The drive motor of a welding extruder may only run forward. This piece sits in a window of the housing and keeps the motor's brush ring in its forward position for good.

Origin: the axis of the fixing screw on the window's ledge; x forward, z up, depth inward, mm.

- Window x -7.8 to 3.2, z -21.5 to 5.5. Ahead of x -2.3 its floor is the ledge; behind that it is open to the motor.
- Notch in the brush ring: x -7.8 to -2.8, z -2.5 to 2.5. The ring's rim lies 3 deep and the notch's floor 6.
- A 2.2 mm tapping screw goes into a boss under the ledge.
- Brush friction pushes with a few newtons.
- Live brushes lie close behind; the piece must insulate and not feed a flame.
- 2,000 a year.

It must insulate beside live brushes, so it is moulded in flame-retardant PA6-GF30, like a small cap. The body is 10.6 mm square, 0.2 mm short of the window's front, rear and upper edges, and stands 5.5 mm above the ledge. The window's lower part stays open.

A peg 5 mm wide and 5.7 mm long reaches through the open part of the window. It enters the ring's notch by 2.7 mm and stops 0.3 mm short of its floor. It narrows by 1° a side, which frees it from the mould and helps it find the notch.

The back is cored 3.7 mm deep, which leaves a face of 1.8 mm, so the thick block does not sink. Solid material stays round the screw, whose head is sunk. The piece parts on its flat back, with peg and pocket in one mould half. Two shallow grooves cross the face.

CAD program (CadQuery, mm):

```python
"""Reverse slider.

The brief's origin, the screw's axis on the ledge, lies here at
x -191.2, y -28, z -14.5. Depth inward runs along +y.
"""

import math
import cadquery as cq

DRAFT = 1
WINDOW_X = (-199, -188)
LEDGE_Y = 28
SLIDER_SCREW = (-191.2, -14.5)  # it locks the reversing slider in forward


def tan(angle):
    return math.tan(math.radians(angle))


def hollow_outline(inset=0):
    """The hollow's outline about the screw, drawn in by inset all round."""
    left, right = rear + 2.2 - x, -0.5
    return (
        cq.Sketch()
        .push([((left + right) / 2, 0)])
        .rect(right - left - 2 * inset, 8 - 2 * inset)
        .reset()
        .circle(3 + inset, mode="s")
        .vertices()
        .fillet(0.45 - inset)
        .reset()
    )


(x, z), (rear, front) = SLIDER_SCREW, WINDOW_X

# cored from the back, round the screw's boss
hollow = (
    cq.Workplane("XZ", origin=(x, -LEDGE_Y, z))
    .placeSketch(
        hollow_outline(),
        hollow_outline(3.7 * tan(DRAFT)).moved(cq.Location(cq.Vector(0, 0, 3.7))),
    )
    .loft()
    .faces("<Y")
    .edges()
    .fillet(0.3)
)

block = cq.Sketch().rect(front - rear - 0.4, 10.6).vertices().fillet(1).reset()
slider = (
    cq.Workplane("XZ", origin=((rear + front) / 2, -LEDGE_Y, z))
    .placeSketch(block)
    .extrude(5.5, taper=2)
    .cut(hollow)
)

# peg in the brush ring
peg = (
    cq.Workplane("ZX", origin=(rear + 1.2, -LEDGE_Y, z))
    .rect(5, 2)
    .extrude(5.7, taper=DRAFT)
)
slider = slider.union(peg)

grooves = (
    cq.Workplane("YZ", origin=(rear, -LEDGE_Y - 5.6, z))
    .pushPoints([(0, side * 3.5) for side in (-1, 1)])
    .circle(1.3 / 2)
    .extrude(front - rear)
)
screw_hole = (
    cq.Workplane("XZ", origin=(x, -LEDGE_Y, z))
    .circle(2.4 / 2)
    .extrude(6, taper=-DRAFT)
)
screw_head = (
    cq.Workplane("XZ", origin=(x, -LEDGE_Y - 3.5, z))
    .circle(4.4 / 2)
    .extrude(3)
)

result = slider.cut(grooves).cut(screw_hole).cut(screw_head)
```
